- Ties together the top of a welded bracket that takes an actuator's thrust.
- Datum: the axis of the actuator's pin.
- The bracket is a 60 x 60 mm tube, 104.5 mm long, lying parallel to the pin. A cheek plate 8 mm thick is welded to its end. A second cheek stands 27 mm beyond the first and touches nothing else.
- Tube and cheeks all end 16 mm above the datum and are 60 mm wide.
- The actuator's eye, 14 mm in radius, swings between the cheeks.
- Thrust is 9 kN. The far cheek takes half: 2,320 N upward and 3,860 N along the 60 mm width.
- 1,500 a year.

The far cheek hangs from this piece alone, so it works as a short cantilever and not as a lid. From the near cheek's inner face to the middle of the far one is 31 mm. The upward 2,320 N then bends it with 72 N·m.

Flat bar 60 x 10 in S355 has a modulus of 1,000 mm³ that way, which gives 72 MPa. The sideways force adds about 20 MPa, and some 45 MPa of shear because it acts below the bar and twists it. At 6 mm thick, the upward force alone would give 200 MPa, too much next to welds that see every lift.

It is sawn to 147.5 mm, the tube plus both cheeks and the gap, so its edges lie flush with theirs and can be welded along them. The flat underside clears the swinging eye by 2 mm. No holes are needed. It is powder coated with the arm.

The model, in CadQuery:

```python
"""Bracket cap. The origin is the middle of the bar, x along its length; the pin's axis runs parallel to x, 21 mm below."""

import cadquery as cq

ARM_TUBE = (80, 40, 3)
STUB_TUBE = (60, 60, 5)
PLATE = 8
FRONT_Y, REAR_Y = -77, 103
MID_Y = (FRONT_Y + REAR_Y) / 2
FORK_GAP = 27
CAP_T = 10
STUB_Y = FRONT_Y - ARM_TUBE[0] / 2 + 4  # the stub stands on both side walls of the arm
FORK_W = FORK_GAP + 2 * PLATE
STUB_L = MID_Y - FORK_W / 2 - STUB_Y

result = cq.Workplane("XY").box(STUB_L + FORK_W, STUB_TUBE[0], CAP_T)
```
